- This drum carries the moving contacts of one pole in a 63 A switch and takes its turn from the drive.
- Datum: rotor axis, and the plane midway between the blades.
- Contents: two opposite bridges, each of two copper blades 1.52 mm thick, 6 mm wide and 2.6 mm apart. They curve to 2.8 mm from the axis and leave the drum at right angles. A leaf spring, 5 x 18 mm, needs 1.66 mm behind each blade; a tab 3.2 mm wide stands out 1.6 mm from the middle of its outer edge.
- A lid closes it at +4.48 mm, with two 8.3 mm dowels 10.8 mm from the axis and a 1.5 mm tongue between them.
- Chamber: 34.8 mm across at its narrow end; wall from -6.5 to -8.5 mm with a 26.4 mm bore.
- Drive socket from -8.5 mm, 4.5 mm deep: eight slots 3.56 mm wide, between radii 8.58 and 10.38 mm; one is 4.96 mm wide.
- Up to 5 Nm if contacts weld; 20,000 operations of 45 degrees.
- 60,000 a year.

Four blades and four springs must go in without fiddling, so the pockets open only toward the lid. Each takes leaf, blade, blade and leaf in turn: 2 x (1.66 + 1.52 + 1.3) = 8.96 mm deep. They are 6.4 mm wide at the lid and 6.2 mm at the floor, which leaves the 6 mm blades free to move along the axis. Small studs on the pocket floor keep the two leaves there from creeping inward; studs on the lid hold the other two.

The drum is 34 mm across, at least 0.4 mm clear of the chamber all round. A 26 mm journal runs in the wall's bore.

Eight spline teeth, 4 mm long, carry the torque. If all share it, their flanks see 5,000 / 9.4 / (8 x 1.8 x 4) = 9 MPa. One tooth is 4.8 mm wide, so the rotor couples in one position only and its blades cannot be out of step with the drive. The spline is bored out to 13 mm, which leaves 2 mm under the tooth roots instead of a thick lump that would sink.

It is moulded in flame-retardant glass-filled polyamide, which insulates the bridges and is stiff enough for the teeth.

The part in CadQuery (millimetres):

```python
"""Rotor plug. A drum whose pockets take both blades and both leaf springs of each bridge."""

from math import cos, radians, sin
import cadquery as cq

DRAFT, WALL, PLAY = 0.6, 2, 0.2
JOURNAL_R = 13
KNIFE_Z = 8.5
BLADE, BLADE_WIDTH, BLADE_ARC, BLADE_TIP, BLADE_PEG = 1.52, 6, 14, 21.5, 1.3
LEAF = 0.46
LEAF_X = 10.5
LEAF_WIDTH = 5
LEAF_SPAN = 18
LEAF_RISE = 1.2
LEAF_TAB = 3.2
POCKET = BLADE_PEG + BLADE + LEAF_RISE + LEAF
ROTOR_R, ROTOR_HALF, ROTOR_TURN = 17, 6.3, 45
BRIDGE_ANGLES = (90 + ROTOR_TURN, 270 + ROTOR_TURN)  # on, one bridge joins the upper contacts and one the lower
SPLINE_ROOT, SPLINE_TIP, SPLINE_WIDTH, MASTER_WIDTH, SPLINE_LENGTH = 8.5, 10.3, 3.4, 4.8, 4
DOWEL_R = 4.15
BARRIER = 1.5


def level(z):
    return cq.Workplane("XY", origin=(0, 0, z))


def polar(radius, angle):
    return radius * cos(radians(angle)), radius * sin(radians(angle))


def spline():
    """Eight teeth; one is wider, so that a pole couples in one position only."""
    base = -KNIFE_Z
    root = level(base).circle(SPLINE_ROOT).extrude(-SPLINE_LENGTH, taper=DRAFT)
    teeth = (
        level(base)
        .polarArray(SPLINE_TIP - 2, 45, 270, 7)
        .rect(4, SPLINE_WIDTH)
        .extrude(-SPLINE_LENGTH, taper=DRAFT)
    )
    master = (
        level(base)
        .center(SPLINE_TIP - 2, 0)
        .rect(4, MASTER_WIDTH)
        .extrude(-SPLINE_LENGTH, taper=DRAFT)
    )
    return root.union(teeth).union(master)


def blade_pocket(width):
    """A quarter ring with legs along X and Y."""
    half = width / 2
    inner = BLADE_ARC - (BLADE_ARC - half) * cos(radians(45))
    outer = BLADE_ARC - (BLADE_ARC + half) * cos(radians(45))
    return (
        level(POCKET)
        .moveTo(BLADE_TIP, -half)
        .lineTo(BLADE_TIP, half)
        .lineTo(BLADE_ARC, half)
        .threePointArc((inner, inner), (half, BLADE_ARC))
        .lineTo(half, BLADE_TIP)
        .lineTo(-half, BLADE_TIP)
        .lineTo(-half, BLADE_ARC)
        .threePointArc((outer, outer), (BLADE_ARC, -half))
        .close()
        .extrude(-2 * POCKET, taper=DRAFT)
    )


# drum
rotor = (
    level(-POCKET)
    .circle(ROTOR_R)
    .extrude(2 * POCKET, taper=DRAFT)
    .union(level(-POCKET).circle(ROTOR_R).extrude(POCKET - ROTOR_HALF, taper=DRAFT))
)

# blades
for angle in BRIDGE_ANGLES:
    rotor = rotor.cut(
        blade_pocket(BLADE_WIDTH + 2 * PLAY).rotate((0, 0, 0), (0, 0, 1), angle - 45)
    )

# leaf springs and the notches for their tabs
leaves = (
    level(POCKET)
    .polarArray(LEAF_X, BRIDGE_ANGLES[0], 360, 2)
    .rect(LEAF_WIDTH + 2 * PLAY, LEAF_SPAN + 2 * PLAY)
    .extrude(-2 * POCKET, taper=DRAFT)
)
tabs = (
    level(POCKET)
    .polarArray(LEAF_X + LEAF_WIDTH / 2, BRIDGE_ANGLES[0], 360, 2)
    .rect(LEAF_TAB + 2 * PLAY, LEAF_TAB + 2 * PLAY)
    .extrude(-2 * POCKET, taper=DRAFT)
)
rotor = rotor.cut(leaves).cut(tabs)

# dowels, the barrier between them, and the small cores beside them
ROTOR_CORES = [polar(10.8, angle + 90) for angle in BRIDGE_ANGLES]
dowels = (
    level(POCKET)
    .pushPoints(ROTOR_CORES)
    .circle(DOWEL_R + 0.05)
    .extrude(-2 * POCKET, taper=DRAFT)
)
barrier = (
    level(POCKET)
    .transformed(rotate=(0, 0, BRIDGE_ANGLES[0]))
    .rect(BARRIER + 0.3, ROTOR_R)
    .extrude(-2 * POCKET, taper=DRAFT)
)
small_cores = (
    level(POCKET)
    .pushPoints([polar(14.3, angle + 90 + aside) for angle in BRIDGE_ANGLES for aside in (23, -23)])
    .circle(1.1)
    .extrude(-2 * POCKET, taper=DRAFT)
)
rotor = rotor.cut(dowels).cut(barrier).cut(small_cores)

leaf_studs = (  # they keep the leaf springs' tabs in their notches
    level(-POCKET)
    .pushPoints([polar(LEAF_X - LEAF_WIDTH / 2 - 1.4, angle) for angle in BRIDGE_ANGLES])
    .circle(1.3)
    .extrude(LEAF_RISE, taper=20)
)
rotor = rotor.union(leaf_studs)

# journal and hollow spline
journal = level(-ROTOR_HALF).circle(JOURNAL_R).extrude(ROTOR_HALF - KNIFE_Z, taper=DRAFT)
bore = (
    level(-KNIFE_Z - SPLINE_LENGTH)
    .circle(SPLINE_ROOT - WALL)
    .extrude(KNIFE_Z + SPLINE_LENGTH - ROTOR_HALF, taper=DRAFT)
)
rotor = rotor.union(journal).union(spline()).cut(bore)

result = rotor
```
